This is the metal centre of a driven cart wheel, 450 mm in diameter and 300 wide over a 25 mm rubber tread that is moulded onto it. From the wheel's centre, a flanged half shaft bolts on at 125 mm to each side. Each flange is 210 mm across, with a pilot of 119.96 x 8 mm, eight M16 bolts on a 170 mm circle and one 16 mm dowel, 40 long, on the same circle. The wheel carries 125 kN and passes 4,000 N m from one shaft to the tread. Frame webs stand 196 mm to each side of its centre, and the bearing seats welded to them reach in to 155 mm. It runs indoors on concrete, and 80 are needed a year.

A solid blank of 400 x 300 mm would weigh 296 kg, and much of it would be cut away between hub and rim. At 80 a year a pattern pays, so the core is sand cast in steel. It parts in the middle, with 1.1° of draft on the rim. The hub is hollow over half its length, and that hollow widens toward its open face, so the mould forms it without a separate core.

Both hub faces are milled 250 mm apart. The 120 mm pilot bores are 9 mm deep, so the flanges seat on their faces and not on the pilots. Each is bored in one setting with its face. The hub's solid half lies between them, so the casting is turned over for the second and centred by the first. Eight bolts in threads 28 mm deep clamp each flange, and friction between the faces passes the torque at 4,000/(8 × 0.085) = 5.9 kN a bolt.

Four grooves, 10 mm wide and about 4 deep, key the tread to the rim, which stays unpainted for bonding. Six 8.5 mm holes through the web hold the casting on the mill.

The part in CadQuery (millimetres):

```python
"""Drive core."""

import math
import cadquery as cq

HUB_HALF = 125  # from the middle of a drive wheel to its hub faces
WHEEL_D, WHEEL_W, TREAD_T = 450, 300, 25
KEYING_W, KEYING_DEPTH, KEYING_AT = 10, 3, (30, 75)  # grooves that key a tread to its rim, from each edge
DRAFT = math.tan(math.radians(1.1))
CLAMP_HOLE = 8.5  # holds a piece on the mill's table
WHEEL_CLAMP_R, WHEEL_CLAMPS = 140, 6
PILOT_D = 120
PILOT_DEPTH = 9
FLANGE_PCD = 170
FLANGE_BOLTS = 8
FLANGE_M, FLANGE_PITCH = 16, 2
FLANGE_TAP = 28
DOWEL_SEAT = 15.97
DOWEL_DEPTH = 22
SIDES = (1, -1)  # the rim's upper half, then its lower
DOWEL_AT = (FLANGE_PCD / 2, 0)
CORE_R = WHEEL_D / 2 - TREAD_T

# Half section, parted in the middle
edge = WHEEL_W / 2
half = [(CORE_R - edge * DRAFT, edge), (172, edge), (166, 36), (117, 48), (112, HUB_HALF)]
hollow = [(0, HUB_HALF), (0, 0), (47, 0), (52, -HUB_HALF)]  # the hub is hollow from below
section = [(CORE_R, 0), *half, *hollow, *[(r, -z) for r, z in reversed(half)]]

core = cq.Workplane("XZ").polyline(section).close().revolve(360, (0, 0, 0), (0, 1, 0))
core = (
    core.edges("%CIRCLE")
    .filter(lambda e: 115 < e.radius() < 170 and abs(e.Center().z) < 50)
    .fillet(14)
)
core = core.edges("%CIRCLE").filter(lambda e: abs(e.radius() - 47) < 0.01 and abs(e.Center().z) < 0.01).fillet(20)

# A rim's grooves
root = CORE_R - round(WHEEL_W / 2 * DRAFT) - KEYING_DEPTH
for s in SIDES:
    for at in KEYING_AT:
        z = s * (WHEEL_W / 2 - at)
        core = core.cut(
            cq.Workplane("XY", origin=(0, 0, z - KEYING_W / 2)).circle(root + 10).circle(root).extrude(KEYING_W)
        )

for s in SIDES:
    face = cq.Workplane(cq.Plane(origin=(0, 0, s * HUB_HALF), xDir=(1, 0, 0), normal=(0, 0, s)))
    lead_in = cq.Solid.makeCone(
        PILOT_D / 2 + 1, PILOT_D / 2, 1, cq.Vector(0, 0, s * HUB_HALF), cq.Vector(0, 0, -s)
    )
    core = (
        core.cut(cq.Workplane(obj=lead_in))
        .copyWorkplane(face)
        .pushPoints([(0, 0)])
        .hole(PILOT_D, PILOT_DEPTH)
        .pushPoints([DOWEL_AT])
        .hole(DOWEL_SEAT, DOWEL_DEPTH)
        # Blind threads into the face, drilled three pitches deeper
        .polarArray(FLANGE_PCD / 2, 180 / FLANGE_BOLTS, 360, FLANGE_BOLTS)
        .hole(FLANGE_M, FLANGE_TAP)
        .polarArray(FLANGE_PCD / 2, 180 / FLANGE_BOLTS, 360, FLANGE_BOLTS)
        .hole(FLANGE_M - FLANGE_PITCH, FLANGE_TAP + 3 * FLANGE_PITCH)
    )

core = (
    core.copyWorkplane(cq.Workplane("XY", origin=(0, 0, WHEEL_W / 2)))
    .polarArray(WHEEL_CLAMP_R, 0, 360, WHEEL_CLAMPS)
    .hole(CLAMP_HOLE)
)

result = core
```
